Two of these beams run lengthwise under the top of a robot's body shell and carry it, together with a camera column. Measure from the beam's rear end.

Posts 30 mm square stand under it, centred at 15, 220 and 525 mm. Cross members, also 30 mm square, meet its inner side at 15, 315 and 500 mm. The shell comes down from above with M5 screws at 25, 185 and 365 mm; nobody can reach below the beam once the shell is on. From 568 mm on, the shell slopes down.

Worst load: 300 N downward at 315 mm, from the column when someone pushes its head. The inside of the shell is dry, but the frame is washed before coating. Yearly need: 200.

Square steel tube, 30 × 30 × 1.5 mm, sits flush on the posts and cross members and welds to them without preparation. It is sawn to 555 mm, which covers the last post, whose far side is at 540 mm, and ends short of the shell's slope.

Strength does not set the size. The load lies 95 mm into a 305 mm span, so the moment is 300 × 95 × 210 / 305 = 19.6 N m. The tube's section modulus, with its rounded corners, is about 1,460 mm³, which gives 13 MPa.

A 1.5 mm wall holds fewer than two M5 threads, and its back is out of reach. The top wall therefore has three 7 mm holes for blind rivet nuts, at 25, 185 and 365 mm. They go through that wall only. They are drilled after the frame is welded, so that weld distortion does not shift them.

The model, in CadQuery:

```python
"""Rail: z runs forward from its rear end, and y points up. RAIL_BACK, RAIL_FRONT and HOOD_SCREW_X are measured forward from the robot's drive axle."""

import cadquery as cq

RIVET_NUT_HOLE = 7
TUBE, TUBE_WALL, TUBE_R = 30, 1.5, 3
RAIL_BACK = -465
RAIL_FRONT = 90
HOOD_SCREW_X = (-440, -280, -100)


def square_tube(w, h, length, wall=TUBE_WALL):
    bore = (
        cq.Workplane("XY")
        .rect(w - 2 * wall, h - 2 * wall)
        .extrude(length)
        .edges("|Z")
        .fillet(TUBE_R - wall)
    )
    return cq.Workplane("XY").rect(w, h).extrude(length).edges("|Z").fillet(TUBE_R).cut(bore)


RAIL_L = RAIL_FRONT - RAIL_BACK

rivet_nut_holes = (
    cq.Workplane("XZ", origin=(0, TUBE / 2, 0))
    .pushPoints([(0, x - RAIL_BACK) for x in HOOD_SCREW_X])
    .circle(RIVET_NUT_HOLE / 2)
    .extrude(TUBE / 2)
)

result = square_tube(TUBE, TUBE, RAIL_L).cut(rivet_nut_holes)
```
